- A toy drone holds its height by air pressure, and gusts from its own propellers disturb the reading. This piece shields the sensor from them.
- Sensor: on the top face of a circuit board, 1 mm high, with its port on top. Slow changes of pressure must get through.
- The piece fixes to the board round the sensor, and nothing may block the port.
- Free height over the board: 6.7 mm, up to a WiFi module.
- Load: only its own weight and moving air.
- One for each drone, 200,000 a year, placed by hand.

Air has to pass slowly but not in gusts, which open-cell foam does; closed cells would seal the port.

I cut a 5 mm square, 3 mm thick, with 1 mm corners. The sensor presses 1 mm into it, so about 2 mm of foam stays over the port, and the top is still 3.7 mm below the module. The foam closes round the sensor by itself, so it needs no moulded pocket and no hole cut to the sensor's outline.

Adhesive is on one side, and it holds round the edge only, clear of the port. A steel-rule die cuts the plain outline from sheet, and a square piece can be put down any way round.

The model, in build123d:

```python
"""Barometer foam."""

from build123d import *

FOAM_W = 5
FOAM_T = 3
FOAM_R = 1

with BuildPart() as foam:
    with BuildSketch():
        RectangleRounded(FOAM_W, FOAM_W, FOAM_R)
    extrude(amount=FOAM_T)

result = foam.part
```
